When a lift cylinder is fully down, its piston sits on the bottom and may still turn there as the wheels steer. Design the washer that it sits on.

The bore is 125 mm. Its bottom has a recess, 115 mm in diameter and 3 mm deep, to hold the washer. The piston's flat steel face is 122 mm across. Oil for lifting enters through that face, 15 mm off the axis, and a plug there stands 0.5 mm proud. Keep everything within 30 mm of the axis open.

The load is up to 123 kN while it turns slowly, through 130 degrees each way. To lift, the pump gives at most 11 MPa. It always lies in hydraulic oil. Sixty a year will do.

Steel turning on steel under 123 kN would gall, so the washer is phosphor bronze, turned from hollow bar. It measures 115.08 mm outside, which presses into the recess, and 70 mm inside, which clears the plug. At 6 mm thick it stands 3 mm above the cylinder's bottom. The bearing face is about 5,700 mm², so the pressure is just under 22 MPa.

The oil has to get under the piston. On a plain washer it would push only on the 70 mm middle: 3,850 mm² x 11 MPa = 42 kN, too little to start a loaded leg. Two crossing grooves, 6 mm wide and 1.5 mm deep, are milled into the upper face. They lead oil out to the rim. Middle, grooves and rim together are about 6,500 mm², which gives 72 kN and is still too little alone. But oil also creeps between the faces, from the middle, the grooves and the rim. Once it fills them it pushes on the whole bore: 12,270 mm² x 11 MPa = 135 kN, enough to start a leg under 123 kN.

The model, in OpenSCAD:

```openscad
// Thrust washer. The grooves let oil under the whole piston while it sits on the washer.

$fn = 192;
eps = 0.01;

BORE = 125;
THRUST_D = 115;
THRUST_BORE = 70;
THRUST_T = 6;
OIL_GROOVE = [6, 1.5];
PRESS = 0.04;

THRUST_WASHER = [
    [THRUST_BORE, 0, 0.5],
    [THRUST_D + 2 * PRESS, 0, 0.8],
    [THRUST_D + 2 * PRESS, THRUST_T, 0.5],
    [THRUST_BORE, THRUST_T, 0.5]
];

// A point at the given distance from a towards b.
function toward(a, b, distance) = a + (b - a) / norm(b - a) * distance;

// (radius, z) corners of a turned profile that is given as (diameter, z, chamfer).
function chamfered(profile) =
    let (n = len(profile), points = [for (p = profile) [p[0] / 2, p[1]]])
    [for (k = [0 : n - 1], end = [points[(k + n - 1) % n], points[(k + 1) % n]])
        toward(points[k], end, profile[k][2])];

module turned(profile) {
    rotate_extrude()
        polygon(chamfered(profile));
}

module oil_grooves() {
    width = OIL_GROOVE[0];
    depth = OIL_GROOVE[1];
    translate([0, 0, THRUST_T - depth])
        linear_extrude(depth + eps)
            for (size = [[BORE, width], [width, BORE]])
                square(size, center = true);
}

difference() {
    turned(THRUST_WASHER);
    oil_grooves();
}
```
